A 12 V gear motor drives a roller through a jaw coupling, and this part carries the motor at the end of three posts. Taking the motor's axis as the datum, the posts are 12 mm across, tapped M5, and stand on a 30 mm radius at 30, 150 and 270 degrees. The motor is 46 mm across and weighs about 0.5 kg. Its face has a centring boss 21.8 mm in diameter and 3 mm high, and two M4 threads 9 mm deep, 17.5 mm either side of the axis. Stall torque is 12 N m. The coupling takes up small errors of alignment. Two are needed a year.

The part only passes torque from two motor screws to three posts, so a flat plate is enough. It is laser cut from 4 mm 6061-T6, in one operation with no machining.

At stall each motor screw carries 12/0.035 = 343 N. On 4 mm of plate and a 4 mm screw that is 21 MPa of bearing pressure. Each post takes 12/(3 × 0.03) = 133 N. The 4 mm thickness also contains the motor's 3 mm boss, so the boss does not stand out toward the coupling.

The centre hole is 22.2 mm, which leaves 0.2 mm all round the boss. A closer bore would need a second setup, and the coupling forgives this much. The holes are 4.5 mm for the M4 screws and 5.5 mm for the M5.

The outline follows the three posts as a blunt triangle, with about 6 mm of metal outside each post hole and corners rounded to 4 mm.

CAD program (CadQuery, mm):

```python
"""Gear motor plate."""

import math
import cadquery as cq

CLEAR = {3: 3.4, 4: 4.5, 5: 5.5, 6: 6.6}  # clearance holes, by thread
MOTOR_PLATE_T = 4
MOTOR_POST_R = 30
MOTOR_POSTS = [(MOTOR_POST_R * math.cos(math.radians(a)), MOTOR_POST_R * math.sin(math.radians(a))) for a in (30, 150, 270)]
GEARMOTOR_PILOT = 22
GEARMOTOR_SCREWS = 35


def symmetric(half):
    """An outline from its right half, given from the bottom up."""
    return half + [(-u, v) for u, v in reversed(half)]


screws = [(u * GEARMOTOR_SCREWS / 2, 0) for u in (-1, 1)]

result = (
    cq.Workplane("XY")
    .polyline(symmetric([(10, -39), (27, -10), (35, 10), (35, 24)]))
    .close()
    .extrude(MOTOR_PLATE_T)
    .edges("|Z")
    .fillet(4)
    .faces(">Z")
    .workplane(origin=(0, 0, 0))
    .pushPoints([(0, 0)])
    .hole(GEARMOTOR_PILOT + 0.2)
    .pushPoints(MOTOR_POSTS)
    .hole(CLEAR[5])
    .pushPoints(screws)
    .hole(CLEAR[4])
)
```
